A gantry stands on two rails, one foot on each. This part joins the foot's rail blocks, its upright and the ends of its drive belt. The yearly need is 600.

Datum: the rail's centreline, midway between the blocks, level with their tops; x along the rail, y outward.
- Two blocks at x ±105, each 77.5 long and 44 wide, with M5 threads 36 apart along x and 32 across.
- The upright, 130 x 18, stands above at y 35. It has M6 threads at x -45, 0 and 45, and holes for 6 mm dowels at x ±22.
- Two toothed clamps, 41.8 x 44, at x ±25 and y -42, each with four M5 screws 25 x 32 apart.
- Belt pull up to 700 N; weight up to about 380 N.
- Rubber buffers on the rail's line stop the foot at each end. They are 25 across and 20 long, centred 4 above the blocks' tops.

The shoe is a bridge between three bolt patterns, so it is a flat plate, milled from 6061 in two set-ups and anodised. It is 12 mm thick, so that screw heads can sink into both faces.

The screws come from both faces. The block screws sink 5.4 mm from above, which keeps their heads below the surface. The upright's screws sink 6 mm from below, leaving 6 mm of metal under their heads. Two press-fit dowels place the upright, so its screws only clamp.

The belt pulls 42 mm to one side of the rail, and the upright, with the gantry's mass behind it, holds back 35 mm to the other. That gives up to 700 x 0.077 = 54 N m, which the blocks, 210 mm apart, take as 257 N each.

At 328 mm long the plate stands 20.25 mm past the blocks. That is more than a buffer's whole length, so the wipers can't reach the rubber however far it is squeezed. A plate of 290 mm would lead by only 1.25 mm, which is too small to spare them: the buffer also overlaps the blocks' ends, and its rubber, at about 90 N/mm, gives nearly 8 mm under the belt's 700 N, and more where only the plate's 12 mm edge presses on it. The longer plate costs the gantry 19 mm of travel at each end. In y it runs from -66 to 44: 2 mm past the clamps, and flush with the upright.

The part in CadQuery (millimetres):

```python
"""Gantry shoe."""

import cadquery as cq

CLEAR = {3: 3.4, 4: 4.5, 5: 5.5, 6: 6.6, 8: 9, 10: 11, 12: 13.5, 14: 15.5}
HEAD_D = {3: 5.5, 4: 7, 5: 8.5, 6: 10, 8: 13, 14: 21}
LEAD_IN = 0.5
TIGHT = 0.02  # interference of pressed rings and pins
CHEEK_Y = 930
CHEEK_T = 8
CHEEK_OUT = CHEEK_Y + CHEEK_T / 2
BLOCK_20 = (30, 44, 77.5, 50.5, 36, 32, 6)
BELT_OFF = 26
CLAMP_HOLES = (25, 32)
X_CLAMP_XS = (-25, 25)  # a plate for each end of an X belt
X_RAIL_Y = 1002
X_BLOCK = 105
SHOE_L = 328  # leads the blocks by more than a buffer's length, which spares their wipers
SHOE_Y = (-66, 44)
SHOE_T = 12
X_BELT_Y = CHEEK_OUT + BELT_OFF
POST_Y = 1037
POST_LOW_XS = (-45, 0, 45)
LOW_DOWEL = 22
SIDES = (-1, 1)


def grid(a, b, u=0, v=0):
    """The four points of a hole pattern a x b."""
    return [(u + i * a / 2, v + j * b / 2) for i in SIDES for j in SIDES]


SHOE_SCREWS = [point for s in SIDES for point in grid(*BLOCK_20[4:6], s * X_BLOCK)]
CLAMP_SCREWS = [point for middle in X_CLAMP_XS for point in grid(*CLAMP_HOLES, middle, X_BELT_Y - X_RAIL_Y)]

post = POST_Y - X_RAIL_Y
post_screws = [(x, post) for x in POST_LOW_XS]
dowel_d = 6 - TIGHT

result = (
    cq.Workplane("XY", origin=(0, SHOE_Y[0], 0))
    .box(SHOE_L, SHOE_Y[1] - SHOE_Y[0], SHOE_T, centered=(True, False, False))
    .edges("|Z")
    .fillet(3)
    # from the top
    .copyWorkplane(cq.Workplane("XY", origin=(0, 0, SHOE_T)))
    .pushPoints(SHOE_SCREWS)
    .cboreHole(CLEAR[5], HEAD_D[5] + 1, 5.4)
    .pushPoints([(s * LOW_DOWEL, post) for s in SIDES])
    .cskHole(dowel_d, dowel_d + 2 * LEAD_IN, 90)
    .pushPoints(CLAMP_SCREWS)
    .hole(5)
    .pushPoints(post_screws)
    .hole(CLEAR[6])
    # the heads of the post's screws sit in the underside
    .copyWorkplane(cq.Workplane("XY"))
    .pushPoints(post_screws)
    .circle((HEAD_D[6] + 1) / 2)
    .cutBlind(6)
)
```
